We need one half of a pair of folding needle-nose pliers, 50,000 a year. Datum: the rivet axis, x toward the handles, y toward this jaw's own handle, z = 0 where the two jaws lap.

- Rivet: its 4.18 tail is spun over in this jaw's outer face, to 5.6 across.
- Partner: crosses at the rivet, with a hub 20 across lapping this one.
- Opening spring: 3.6 across, 5.3 from the rivet, half in each jaw; 10.4 long at 24 degrees open, 8.0 shut.
- Handle: turns on a 4.9 post at (17, 9.3), between springs that need faces 6.5 apart. In use it stands at 10 degrees to x. Its stop then sits 7 along it from the post and 5.4 to 7 inward.
- Folded, the nose enters a slot 7 wide, which tapers from x = -33 to about 3.4 at the nose's tip. A 2.5 pin in this jaw's handle then lands on the hub's rim, with its centre at (0.5, 11.2), and ends the fold.

Loads: 510 N at the tip, 1,700 N at a wire 14 from the rivet, 3,050 N on the stop. Reach 30 past the hub, grip flat and round work, cut 2 mm copper. Salt water.

The shape is full of small recesses, and at this volume a lost-wax casting brings most of them free. I use 420 stainless, hardened to about 50 HRC, then grind the sides, hub face and cutter. This steel is not proof against salt water: it pits where salt dries on it. It must be passivated after grinding, and the user told to rinse, dry and oil the pliers after use.

The nose runs 48 from the rivet, 38 clear of the hub. Fifteen fine grooves at 1 mm pitch hold flat work and a toothed hollow holds round work. The hollow is the weak section, about 5.1 by 5.7, at 460 MPa under the tip load.

The cutter reaches 0.4 past the centreline, so it passes its partner and shears the wire. The hub is half the thickness, beside a recess of 10.4 radius that clears the partner's hub by 0.4.

The spring pocket is 1.95 deep. Its ends splay by 12 degrees, so they stand parallel when the jaws shut and the spring is straight at its highest force. The tang ends in a tab that meets the handle's stop squarely. The rivet hole is 4.2 with a 90 degree countersink, the post hole 5.

CAD program (CadQuery, mm):

```python
"""Riveted jaw."""

import math
import cadquery as cq

HEAD_T, HUB_R, RECESS_R, HUB_FILLET = 6.5, 10, 10.4, 1.5
NOSE_L, HEEL_X = 48, -4.5
NOSE_BACK = [(0, -HUB_R), (-21, -9.2, 25), (-NOSE_L, -1.6, 0.8)]
NOSE_TAPER = [(-NOSE_L, 2, 1.3), (0, 19.5, 6)]  # x and the half axes of its oval section
FINE_TEETH, FINE_PITCH, FINE_DEPTH = 15, 1, 0.35
HOLLOW_X, HOLLOW_PITCH, HOLLOW_DEPTHS, HOLLOW_TOOTH = -32, 2.5, (1.5, 2.3, 2.9, 3.3, 3.3), 0.9
CUTTER_X, CUTTER_ROOT_X, CUTTER_W, CUTTER_LAP, CUTTER_LAND, CUTTER_ANGLE = -18, -18.5, 3, 0.4, 0.15, 42
TANG_PIVOT, TANG_R, TANG_INSIDE = (17, 9.3), 5.3, 1.5
TANG_NECK = [(2, 9.8), (3.7, 11.8, 0.5)]
BORE_D = 5
TAIL_HOLE_D = 4.2
TAIL_HEAD_D = 5.6
SPRING_FITTED, SPRING_OFFSET = 10.4, 5.3
POCKET_RADII, POCKET_DEPTH = (3.4, 8.8), 1.95
STOP_T, STOP_FRONT, STOP_UNDER = 1.6, 7, 5.4
JAWS_OPEN = 24
SPLAY = 10


def outline(corners):
    """A closed wire of lines and tangent arcs through corners."""
    points = [cq.Vector(*c[:2]) for c in corners]
    wire = cq.Workplane("XY").moveTo(*corners[0][:2])
    for k, corner in enumerate(corners[1:], 1):
        if len(corner) == 3:
            into = (points[k] - points[k - 1]).normalized()
            out = (points[(k + 1) % len(points)] - points[k]).normalized()
            reach = corner[2] * math.tan(into.getAngle(out) / 2)
            start, end = points[k] - into * reach, points[k] + out * reach
            wire = wire.lineTo(start.x, start.y).tangentArcPoint(end, relative=False)
        else:
            wire = wire.lineTo(*corner)
    return wire.close()


def bevel(height):
    """What a wheel grinds off along the cutter's edge."""
    slope = math.tan(math.radians(CUTTER_ANGLE))
    reach = height / slope
    return (
        cq.Workplane("YZ", origin=(-HUB_R, CUTTER_LAP, CUTTER_LAND))
        .polyline([(1, -slope), (-reach, height), (-reach, 2 * height), (1, 2 * height)])
        .close()
        .extrude(CUTTER_ROOT_X + HUB_R)
    )


def turned(corners, angle, origin=(0, 0)):
    c, s = math.cos(math.radians(angle)), math.sin(math.radians(angle))
    return [(origin[0] + x * c - y * s, origin[1] + x * s + y * c, *r) for x, y, *r in corners]


def pocket():
    """Half of the window in which the jaw spring lies. Its ends are splayed, so that the spring is straight when the jaws are shut"""
    splay = math.tan(math.radians(JAWS_OPEN / 2))
    end = [(x, SPRING_FITTED / 2 + (x - SPRING_OFFSET) * splay) for x in (SPRING_OFFSET - POCKET_DEPTH - 0.2, HUB_R)]
    window = outline(turned([*end, *[(x, -y) for x, y in reversed(end)]], -JAWS_OPEN / 2)).extrude(-HEAD_T)
    ring = cq.Workplane("XY").circle(POCKET_RADII[1]).circle(POCKET_RADII[0]).extrude(-HEAD_T)
    return ring.intersect(window).translate((0, 0, POCKET_DEPTH))


def jaw_casting():
    """A jaw without its holes."""
    half = HEAD_T / 2
    fine = [(-NOSE_L + (k + part) * FINE_PITCH, y) for k in range(FINE_TEETH) for part, y in ((0.7, 0), (1.1, -FINE_DEPTH), (1.5, 0))]
    coarse = [(HOLLOW_X + (k + part) * HOLLOW_PITCH, y - depth) for k, depth in enumerate(HOLLOW_DEPTHS) for part, y in ((0.7, 0), (1.1, HOLLOW_TOOTH))]
    # The tang's round end runs into a tab, on which the plier stop lands
    tab = [(STOP_FRONT, 1 - STOP_UNDER), (STOP_FRONT, -STOP_UNDER - STOP_T, 0.3)]
    tail = turned([(TANG_R, TANG_R, TANG_R - 0.1), *tab], SPLAY, TANG_PIVOT)

    # nose
    (tip_x, tip_wide, tip_thick), (root_x, root_wide, root_thick) = NOSE_TAPER
    taper = (
        cq.Workplane("YZ", origin=(tip_x, 0, 0))
        .ellipse(tip_wide, tip_thick)
        .workplane(offset=root_x - tip_x)
        .ellipse(root_wide, root_thick)
        .loft()
    )
    nose = (
        outline([*NOSE_BACK, (-NOSE_L, 0), *fine, (HOLLOW_X, 0), *coarse, (CUTTER_ROOT_X, -CUTTER_W), (0, -CUTTER_W)])
        .extrude(half, both=True)
        .intersect(taper)
    )

    # tang
    tang = outline([(0, TANG_INSIDE), *TANG_NECK, *tail, (TANG_PIVOT[0] - 3, TANG_INSIDE, 10)]).extrude(half, both=True)

    # recess for the other jaw's hub
    recess = cq.Workplane("XY").circle(RECESS_R).extrude(-half)
    heel = cq.Workplane("XY", origin=(HEEL_X, -2 * HUB_R, -half)).box(HUB_R, 2 * HUB_R, half, centered=False)

    # hub and cutter
    hub = (
        cq.Workplane("XY")
        .moveTo(CUTTER_X, CUTTER_LAP)
        .lineTo(CUTTER_ROOT_X, -CUTTER_W)
        .lineTo(-math.sqrt(HUB_R**2 - CUTTER_W**2), -CUTTER_W)
        .threePointArc((HUB_R, 0), (-math.sqrt(HUB_R**2 - CUTTER_LAP**2), CUTTER_LAP))
        .close()
        .extrude(half)
    )

    return (
        nose.union(tang)
        .cut(recess)
        .cut(heel)
        .union(hub)
        .edges("|Z")
        .edges(cq.selectors.NearestToPointSelector((HUB_R, TANG_INSIDE, half / 2)))
        .fillet(HUB_FILLET)
        .cut(bevel(half))
        .cut(pocket())
    )


result = (
    jaw_casting()
    .copyWorkplane(cq.Workplane("XY", origin=(0, 0, HEAD_T / 2)))
    .cskHole(TAIL_HOLE_D, TAIL_HEAD_D, 90)
    .pushPoints([TANG_PIVOT])
    .hole(BORE_D)
)
```
